- In a robot's lifting deck, a ball nut pushes a ram upward and the deck rests on it. This piece sits on the ram's end and keeps ram and nut from turning.
- Ram end: 48 mm across, with a 24.8 mm pilot standing 9 mm high and four M5 threads on a 38 mm circle.
- On top lies a spherical washer, 44 mm outside and 25 inside, centred by the same pilot. It carries the deck.
- Two 10 mm pins hang from the deck, parallel to the ram, 35 mm either side of its axis.
- Corner guides place the deck; this piece must not. The deck must also lift off freely.
- Load: 3,000 N peak thrust. The screw has a 5 mm lead.
- 50 a year.

The screw tries to turn the nut with 3,000 × 5/2π = 2.4 N m. Two pins 70 mm apart hold that with 34 N each, so a flat plate is enough. I cut it from 4.76 mm S235 and zinc plate it.

The pin holes are 12 mm for 10 mm pins. That play of 1 mm all round leaves the deck to its guides and lets it rise off the ram. The nut can turn by about 1.6 degrees either way, which costs 0.02 mm of height.

The washer covers most of the four screws, so their heads must be flush. The countersinks leave 1.8 mm of steel under them. The pilot passes through a 25.2 mm hole and still stands 4.2 mm proud to centre the washer.

The outline is a round-ended bar, 96 by 58 mm, with 7 mm outside each pin hole.

The model, in CadQuery:

```python
"""Ram yoke. Slides loosely on the deck's two pins, which keep the nut from turning and let the deck lift off the ram."""

import cadquery as cq

MID_T = 4.76
CLEAR = {3: 3.4, 4: 4.5, 5: 5.5, 6: 6.6, 8: 9, 10: 11}
NUT_FLANGE_D = 48
NUT_CIRCLE = 38
YOKE_L = 96
YOKE_SINK_D = 11.4
YOKE_HOLE = 12
YOKE_PIN_X = 35
RAM_PILOT = 24.8
SIDES = (-1, 1)

YOKE_PINS = [(i * YOKE_PIN_X, 0) for i in SIDES]

result = (
    cq.Workplane("XY")
    .slot2D(YOKE_L, NUT_FLANGE_D + 10)
    .extrude(MID_T)
    .faces(">Z")
    .workplane(origin=(0, 0, MID_T))
    .hole(RAM_PILOT + 0.4)
    .faces(">Z")
    .workplane(origin=(0, 0, MID_T))
    .pushPoints(YOKE_PINS)
    .hole(YOKE_HOLE)
    .faces(">Z")
    .workplane(origin=(0, 0, MID_T))
    .polarArray(NUT_CIRCLE / 2, 45, 360, 4)
    .cskHole(CLEAR[5], YOKE_SINK_D, 90)
)
```
